- Anchors the rubber bands that swing the thumb open, near the wrist end of a hand exoskeleton's back plate.
- The plate is 3 mm thick. An M2 × 8 countersunk screw comes up through it from the skin side; nothing may stick out below, and there is no room for a separate nut.
- Two latex bands, together about 1.2 mm wide when stretched, run to a post on the thumb's link. That post is some 60 mm away and 17 mm higher.
- The bands must leave about 6 mm above the plate, to clear the link's deck.
- Pull: about 4 N with the thumb closed.
- Bands are changed by hand, often. 20 a year.

With no room for a nut, the knob is the nut: it is tapped M2 right through, and the screw engages 5 mm of thread above the plate. A pull of 4 N at 6 mm is only 0.024 N m, so a plastic thread will do. Acetal turns and taps cleanly.

A foot 4.5 mm across and 5.4 mm high lifts the bands. Above it is a groove 1.6 mm wide on a 3.2 mm stem, which puts the bands' middle 6.2 mm over the plate.

They climb toward the thumb and would slip off a plain pin, so a 5.4 mm head overhangs the stem by 1.1 mm. Its top edge is rounded to 0.5 mm, so that bands stretch over it easily. The whole knob is 8 mm high.

With 0.2 mm free above them, the bands climb about 0.5 mm between the stem and the head's rim, so they rub on its lower edge. A square corner there can cut them, so the head's lower edge and the foot's upper edge are rounded to 0.2 mm.

CAD program (OpenSCAD, mm):

```openscad
// White knob. The swing band's anchor on the plate, which is also the nut of its screw.

$fn = 96;
eps = 0.01;

// A spool for bands: a foot, a stem and a head.
length = 8;
foot = 5.4;
head = 1;
crown = 0.5;
head_d = 5.4;
foot_d = 4.5;

knob_stem_d = 3.2;
knob_thread = 2;
rim_round = 0.2;  // on the groove's two rims, where the bands rub

// Points of a quarter circle, counterclockwise from the angle start.
function quarter(x, y, r, start) =
    let (steps = $fn / 4)
    [for (i = [0 : steps])
        let (a = start + 90 * i / steps)
        [x + r * cos(a), y + r * sin(a)]];

module spool_outline() {
    polygon(concat(
        [[0, 0], [foot_d / 2, 0]],
        quarter(foot_d / 2 - rim_round, foot - rim_round, rim_round, 0),
        [[knob_stem_d / 2, foot], [knob_stem_d / 2, length - head]],
        quarter(head_d / 2 - rim_round, length - head + rim_round, rim_round, -90),
        quarter(head_d / 2 - crown, length - crown, crown, 0),
        [[0, length]]
    ));
}

difference() {
    rotate_extrude() spool_outline();
    translate([0, 0, -eps]) cylinder(d = knob_thread, h = length + 2 * eps);
}
```
